This block stands on a sewer crawler's hull and carries its lift arm. Ten a year. Sizes as (y,z) from the arm's axis at mid-width, y tailward, mm.

- Hull top z−16: M4 threads x±18,y−29 and x±24,y20; 3 mm dowels x±19,y8. A cable fitting at x0,y0, 20 across, 17 over flats, mustn't turn; its lead rises into the arm.
- Arm tail: 26 wide, radius 10.5, on two 10 mm pins; swings 23°. Its heels land at z16 (40 wide, y−23.5 to −15) and z8 (24 wide, y15.5 to 24).
- Strut: eye 8 wide, 5 mm pin at (−21,−5).
- Faces x±31: link plates, 3 mm dowels (−31,−12.8),(−13,−12.8), M3 (−30,−6.5),(−20.5,−11.7).
- Right face: lock plate, M5 (±12.5,0), 5 mm dowel (−19.5,3), 10 mm boss 3 deep in the pin seat.
- Left face: flush pin cover, M3 (14.5,−1.5),(−8.5,−1.5); M5 air valve (−19.5,1.5), feeding the hull at x18.5.
- Load: 150 N up or down, 348 ahead.

Everything about the lift meets here, so one solid piece keeps the axes true to each other. It is milled on six sides from 6061-T6, with the two pin seats reamed in line.

A well 26.2 mm wide takes the arm's tail and guides it sideways. Its flat-sided slot below holds the cable fitting by its flats while the nut is tightened from inside the hull. A narrower slot, 8.6 mm, runs forward for the strut's eye.

The two landings for the arm's heels are plain milled faces, one on top and one on the lowered rear wall, so the stops need no extra pieces.

An upward pull tips the block over its rear edge. Each front screw, 55 mm from it, takes 150 × 374 / 55 / 2 = 510 N, about 58 MPa. Dowels take the thrust of the links and, with the lock plate's boss in the pin seat, that of the lock, while screws only clamp. The left cover lies in a 3 mm pocket. A drilled way leads air from the valve to the hull, with an O-ring seat at the foot.

The model, in CadQuery:

```python
"""Pivot block."""

import math
import cadquery as cq

SIDES = (1, -1)
UP = (0, 0, 1)
DOWN = (0, 0, -1)
PITCH = {2: 0.4, 2.5: 0.45, 3: 0.5, 4: 0.7, 5: 0.8, 6: 1.0, 8: 1.25}
CLEAR = {2: 2.4, 2.5: 2.9, 3: 3.4, 4: 4.5, 5: 5.5}
GROOVE_DEEP = 1.15
TIGHT, SLIP = 0.02, 0.03  # a dowel's hole is reamed so much under size where it stays, and over size where it locates
DOWEL_D, DOWEL_L, DOWEL_PROUD = 3, 8, 3  # ISO 2338
LEAD_IN = 0.4  # the chamfer at the mouth of a fitted hole
WHEEL_D = 90
AXLE_Z = WHEEL_D / 2
HULL_Z = 31
PENETRATOR_FLANGE = (20, 3)
PENETRATOR_FLATS = 17
FORK_LEAD_IN = 1
PIVOT_Z = 92
LINK_DY, LINK_DZ = -42.5, -10
TRUNNION_SEAT_D = 10
BLOCK_X, BLOCK_FRONT, BLOCK_REAR, BLOCK_TOP, BLOCK_EAVES, BLOCK_RIDGE_X = 31, -35, 26, 16, 8, 20
BLOCK_FOOT = AXLE_Z + HULL_Z - PIVOT_Z
BLOCK_NOSE = ((-22, BLOCK_TOP), (-31, 9), (BLOCK_FRONT, 3))  # the two facets of its front slope
BLOCK_SLOT, BLOCK_WELL_REAR, BLOCK_STEP_X, BLOCK_STEP_Z = 13.1, 17, 26, -4.5
BLOCK_SCREWS = [(s * x, y, z) for x, y, z in ((18, -29, -6), (24, 20, 7)) for s in SIDES]
BLOCK_DOWELS = [(s * 19, 8) for s in SIDES]
LOZENGE_AT = (3, -1.5)
LOZENGE_SUNK = 3
LOZENGE_R = 11.3
LOZENGE_TIP_R = 4.8
LOZENGE_SCREW = 11.5
CHEEK_SCREWS = ((12.5, 3.5), (22, -1.7))
CHEEK_DOWELS = ((11.5, -2.8), (29.5, -2.8))  # they take the link's thrust
VALVE_AT, VALVE_SEAT_D, VALVE_SUNK, AIR_X = (-19.5, 1.5), 10, 1, 18.5
QUADRANT_SCREW = 12.5
QUADRANT_DOWEL_AT = (-19.5, 3)
QUADRANT_DOWEL_D = 5
QUADRANT_DOWEL_IN = 7
STRUT_FOOT = (-21, -5)
STRUT_PIN_D = 5
STRUT_EYE_W = 8
STRUT_FOOT_PIN_L = 45
TAIL_R = 10.5


def box(x0, x1, y0, y1, z0, z1):
    return cq.Workplane("XY").box(x1 - x0, y1 - y0, z1 - z0, centered=False).translate((x0, y0, z0))


def lozenge(grow=0.0):
    """The outline of the pivot cover: a disc and two tips, with their common tangents."""
    u, v = LOZENGE_AT
    d, big, tip = LOZENGE_SCREW, LOZENGE_R + grow, LOZENGE_TIP_R + grow
    sin = (big - tip) / d
    cos = math.sqrt(1 - sin**2)
    return (
        cq.Workplane("YZ", origin=(LOZENGE_X, 0, 0))
        .moveTo(u + d + tip * sin, v - tip * cos)
        .threePointArc((u + d + tip, v), (u + d + tip * sin, v + tip * cos))
        .lineTo(u + big * sin, v + big * cos)
        .threePointArc((u, v + big), (u - big * sin, v + big * cos))
        .lineTo(u - d - tip * sin, v + tip * cos)
        .threePointArc((u - d - tip, v), (u - d - tip * sin, v - tip * cos))
        .lineTo(u - big * sin, v - big * cos)
        .threePointArc((u, v - big), (u + big * sin, v - big * cos))
        .close()
    )


def bevel_along(body, x, y0, y1, z, radius):
    """Cuts what a 90 degree chamfer mill takes, its point going from y0 to y1 and its shank upwards."""
    body = body.cut(
        cq.Workplane("XZ", origin=(x, y0, z))
        .polyline([(0, 0), (radius, radius), (-radius, radius)])
        .close()
        .extrude(y0 - y1)
    )
    for y in (y0, y1):
        body = body.cut(
            cq.Workplane("YZ", origin=(x, y, z))
            .polyline([(0, 0), (radius, radius), (0, radius)])
            .close()
            .revolve(360, (0, 0, 0), (0, 1, 0))
        )
    return body


def drilled(body, points, way, d, depth):
    """Holes from points on a face that looks along way."""
    for p in points:
        body = body.cut(cq.Workplane(obj=cq.Solid.makeCylinder(d / 2, depth, cq.Vector(p), cq.Vector(way) * -1)))
    return body


def tapped(body, points, way, d, depth):
    """Blind threads, drilled on for the tap's lead."""
    body = drilled(body, points, way, d, depth)
    return drilled(body, points, way, d - PITCH[d], depth + 2.5 * PITCH[d])


def lead_in(body, points, way, d, size=LEAD_IN):
    for p in points:
        body = body.cut(cq.Workplane(obj=cq.Solid.makeCone(d / 2 + size, d / 2, size, cq.Vector(p), cq.Vector(way) * -1)))
    return body


def fitted(body, points, way, d, depth):
    """Holes for a pin, bush, bearing or seal."""
    return lead_in(drilled(body, points, way, d, depth), points, way, d)


def fitted_across(body, x, y, z, d):
    """A fitted hole from x to -x, led in from both ends."""
    body = fitted(body, [(x, y, z)], (1, 0, 0), d, 2 * x)
    return lead_in(body, [(-x, y, z)], (-1, 0, 0), d)


def dowel_seats(body, points, way):
    return fitted(body, points, way, DOWEL_D - TIGHT, DOWEL_L - DOWEL_PROUD + 1)


def dowel_holes(body, points, way):
    return fitted(body, points, way, DOWEL_D + SLIP, DOWEL_PROUD + 1)


BLOCK_CHEEK_DOWELS = {s: [(s * BLOCK_X, LINK_DY + y, LINK_DZ + z) for y, z in CHEEK_DOWELS] for s in SIDES}
LOZENGE_X = BLOCK_X - LOZENGE_SUNK
LOZENGE_SCREWS = [(LOZENGE_AT[0] + s * LOZENGE_SCREW, LOZENGE_AT[1]) for s in SIDES]
PENETRATOR_SEAT = (PENETRATOR_FLATS / 2 + 0.1, PENETRATOR_FLANGE[0] / 2 + 0.5)

block = (
    cq.Workplane("YZ")
    .polyline([(BLOCK_FRONT, BLOCK_FOOT), (BLOCK_REAR, BLOCK_FOOT), (BLOCK_REAR, BLOCK_EAVES), (BLOCK_REAR - 12, BLOCK_TOP), *BLOCK_NOSE])
    .close()
    .extrude(BLOCK_X, both=True)
)
roof = (
    cq.Workplane("XZ")
    .polyline([(-BLOCK_X, BLOCK_FOOT), (BLOCK_X, BLOCK_FOOT), (BLOCK_X, BLOCK_EAVES), (BLOCK_RIDGE_X, BLOCK_TOP), (-BLOCK_RIDGE_X, BLOCK_TOP), (-BLOCK_X, BLOCK_EAVES)])
    .close()
    .extrude(-BLOCK_FRONT, both=True)
)
block = block.intersect(roof)

# Clevis of the gas strut, well of the arm's tail, seat of its rear heel and the slot that keeps the penetrator from turning
seat_x, seat_y = PENETRATOR_SEAT
eye_x = STRUT_EYE_W / 2 + 0.3
block = (
    block
    .cut(box(-BLOCK_SLOT, BLOCK_SLOT, BLOCK_FRONT - 20, BLOCK_WELL_REAR, STRUT_FOOT[1] + 5.5, BLOCK_TOP).edges("|Z").fillet(4.5))
    .cut(box(-BLOCK_SLOT, BLOCK_SLOT, -15, BLOCK_WELL_REAR, -TAIL_R - 1.5, BLOCK_TOP).edges("|Z").fillet(4.5))
    .cut(box(-BLOCK_SLOT, BLOCK_SLOT, 0, BLOCK_REAR, BLOCK_EAVES, BLOCK_TOP))
    .cut(box(-seat_x, seat_x, -seat_y, seat_y, BLOCK_FOOT, 0).edges("|Z").fillet(4.5))
    .cut(box(-eye_x, eye_x, BLOCK_FRONT - 10, 0, -TAIL_R - 1.5, BLOCK_TOP).edges("|Z").fillet(4.2))
)
block = fitted(block, [(-BLOCK_X, *STRUT_FOOT)], (-1, 0, 0), STRUT_PIN_D - TIGHT, STRUT_FOOT_PIN_L + 1)
block = fitted_across(block, BLOCK_X, 0, 0, TRUNNION_SEAT_D)
block = dowel_holes(block, [(x, y, BLOCK_FOOT) for x, y in BLOCK_DOWELS], DOWN)

step = [(BLOCK_FRONT, BLOCK_STEP_Z), (BLOCK_FRONT + BLOCK_TOP - BLOCK_STEP_Z, BLOCK_TOP), (BLOCK_FRONT, BLOCK_TOP)]
for s in SIDES:
    out = (s, 0, 0)
    block = bevel_along(block, s * (BLOCK_SLOT - 0.5), BLOCK_FRONT + 10, 12, BLOCK_TOP - FORK_LEAD_IN - 0.5, FORK_LEAD_IN + 0.5)
    block = block.cut(
        cq.Workplane("YZ", origin=(s * BLOCK_STEP_X, 0, 0)).polyline(step).close().extrude(s * (BLOCK_X - BLOCK_STEP_X))
    )
    block = dowel_seats(block, BLOCK_CHEEK_DOWELS[s], out)
    block = tapped(block, [(s * BLOCK_X, LINK_DY + y, LINK_DZ + z) for y, z in CHEEK_SCREWS], out, 3, 6.3)

# The pivot cover's pocket runs out through the roof's slope
block = block.cut(lozenge(0.2).extrude(LOZENGE_SUNK))
block = lead_in(block, [(LOZENGE_X, 0, 0)], (1, 0, 0), TRUNNION_SEAT_D)
block = tapped(block, [(LOZENGE_X, y, z) for y, z in LOZENGE_SCREWS], (1, 0, 0), 3, 6.3)

# The lock quadrant's threads and dowel
block = tapped(block, [(-BLOCK_X, s * QUADRANT_SCREW, 0) for s in SIDES], (-1, 0, 0), 5, 9.5)
block = fitted(block, [(-BLOCK_X, *QUADRANT_DOWEL_AT)], (-1, 0, 0), QUADRANT_DOWEL_D - TIGHT, QUADRANT_DOWEL_IN + 1)

for x, y, seat in BLOCK_SCREWS:
    block = drilled(block, [(x, y, BLOCK_TOP)], UP, 8, BLOCK_TOP - seat)
    block = drilled(block, [(x, y, BLOCK_TOP)], UP, CLEAR[4], BLOCK_TOP - BLOCK_FOOT)
for x, y, seat in BLOCK_SCREWS[:2]:
    block = block.cut(box(x - 4, x + 4, BLOCK_FRONT, y, seat, BLOCK_TOP))
block = lead_in(block, [(BLOCK_X, *VALVE_AT)], (1, 0, 0), VALVE_SEAT_D, VALVE_SUNK)

# Air way from the fill valve down into the hull
block = drilled(block, [(BLOCK_X, *VALVE_AT)], (1, 0, 0), 5, VALVE_SUNK + 5.5)
block = drilled(block, [(BLOCK_X, *VALVE_AT)], (1, 0, 0), 5 - PITCH[5], BLOCK_X - AIR_X + 2)
block = drilled(block, [(AIR_X, VALVE_AT[0], BLOCK_FOOT)], DOWN, 2, VALVE_AT[1] - BLOCK_FOOT)
block = drilled(block, [(AIR_X, VALVE_AT[0], BLOCK_FOOT)], DOWN, 6, GROOVE_DEEP)

result = block
```
